The housing of a machine's 7 inch touchscreen is an open sheet box, and this lid closes its back. Inside, the box is 235 mm wide and 209 high, and its sides end 60 mm behind the front face. The box tilts in a yoke on two M6 screws, one from each side, 30 mm behind the front and at mid-height; they should also hold the lid, as nobody can reach a loose nut inside. The screen's body is 191 mm wide and 28 deep behind the front. An 8 mm cable leaves through the back in a rubber grommet that needs a 16 mm hole, 60 mm to one side of the middle and 50 below it. The lid is handled at service, indoors. 200 a year.

If the tilt screws are to hold the lid, it needs sides that reach forward to them. So it is a U, laser-cut from 1.52 mm DC01 and folded twice. Its flanges run from 60 mm back to 16 mm behind the front, past the screws at 30.

Each flange has an 8.7 mm hole for a pressed-in M6 nut. The screw then clamps yoke, box and lid together, and no loose nut is needed. The flanges lie close against the box's sides, about 20 mm outside the screen's body, which leaves room for the nuts.

The lid is 208 mm high, half a millimetre short of the box at top and bottom, which leaves room for the coating. At the sides there is no play, so the flanges have to spring in a little. There are no flanges at top and bottom, since the box's own sides cover those edges. The catch is that opening the lid also frees the box from its yoke.

The part in build123d (millimetres):

```python
"""Screen lid. The box's back; the pivot screws hold it by its flanges."""

from build123d import *

SHEET = 1.52
CLINCH_HOLE = {3: 4.2, 4: 5.4, 6: 8.7}
SMALL_GROMMET = 16
BOX_W = 238
BOX_H = 212
BOX_D = 60
LEFT = (-1, 0, 0)
FRONT = (0, -1, 0)
CUT = Mode.SUBTRACT


def holes(points, way, d, depth):
    with Locations(*[Plane(p, z_dir=way) for p in points]):
        Cylinder(d / 2, depth, align=(Align.CENTER, Align.CENTER, Align.MIN), mode=CUT)


def outline(points, plane=Plane.XY):
    """A closed sketch through (x, y) or (x, y, corner radius)."""
    with BuildSketch() as sketch:
        Polygon(*[p[:2] for p in points], align=None)
        for radius in sorted({p[2] for p in points if len(p) > 2}):
            fillet([sketch.vertices().sort_by_distance(p[:2])[0] for p in points if p[2:] == (radius,)], radius)
    return plane * sketch.sketch


def prism(points, plane, length, mode=Mode.ADD):
    extrude(outline(points, plane), amount=length, dir=plane.z_dir, mode=mode)


def folded(line, plane, length, t=SHEET):
    """Sheet bent along its outer line, which turns left; the inner radius is t unless a corner gives its outer one."""
    corners = [Vector(p[:2]) for p in line]
    normals = [Vector(a.Y - b.Y, b.X - a.X).normalized() for a, b in zip(corners, corners[1:])]
    outer, inner = [], []
    for k, corner in enumerate(corners):
        before, after = normals[max(k - 1, 0)], normals[min(k, len(normals) - 1)]
        inside = corner + (before + after) * (t / (1 + before.dot(after)))
        radius = line[k][2] if len(line[k]) > 2 else 2 * t
        bend = 0 < k < len(corners) - 1
        outer.append((corner.X, corner.Y, radius) if bend else (corner.X, corner.Y))
        inner.append((inside.X, inside.Y, radius - t) if bend else (inside.X, inside.Y))
    prism(outer + inner[::-1], plane, length)


LID_GLAND = (60, -50, SMALL_GROMMET)

with BuildPart() as lid:
    half, height = BOX_W / 2 - SHEET, BOX_H - 2 * SHEET - 1
    folded([(half, 16), (half, BOX_D), (-half, BOX_D), (-half, 16)], Plane.XY.offset(-height / 2), height)
    holes([(half, BOX_D / 2, 0)], LEFT, CLINCH_HOLE[6], 2 * half)
    holes([(LID_GLAND[0], BOX_D, LID_GLAND[1])], FRONT, LID_GLAND[2], SHEET)

result = lid.part
```
